Background: a small robot leans on an inflatable leg, whose thin rubber crown comes down onto a laboratory floor. The crown needs a wearing surface that spares it from scuffing.

Requirements:
- It is bonded to the underside of the crown, centred on the leg's axis. The crown is 1 mm thick and flat there over 16.8 mm across; beyond that it curves into a wall that rolls and must stay free.
- It presses on the floor with up to 30 N and may scrape a little as the robot tilts by 8 degrees.
- It must bend with the crown without peeling.
- The floor is hard, dry and indoors.
- 15 are needed a year, and spares should be easy to make.

This is a wearing pad on thin rubber, so it should be rubber too, and cheap to repeat. I laser-cut plain discs from 2 mm nitrile sheet; no mould is needed.

The disc is 12 mm across. On a flat of 16.8 mm that leaves 2.4 mm free all round, so the edge of the pad stays off the curve where the wall begins to roll. At 30 N the pressure over the full face is 30 / 113 = 0.27 MPa, which is light for rubber.

The 2 mm thickness is twice the crown's own and all of it can wear. Both faces are flat and there is no hole, so either side can be bonded and the disc needs no turning to fit.

CAD program (build123d, mm):

```python
"""Foot. The tread under a leg shell's crown."""

from build123d import *

TREAD_T = 2
FOOT_D = 12

with BuildPart() as foot:
    with BuildSketch():
        Circle(FOOT_D / 2)
    extrude(amount=TREAD_T)

result = foot.part
```
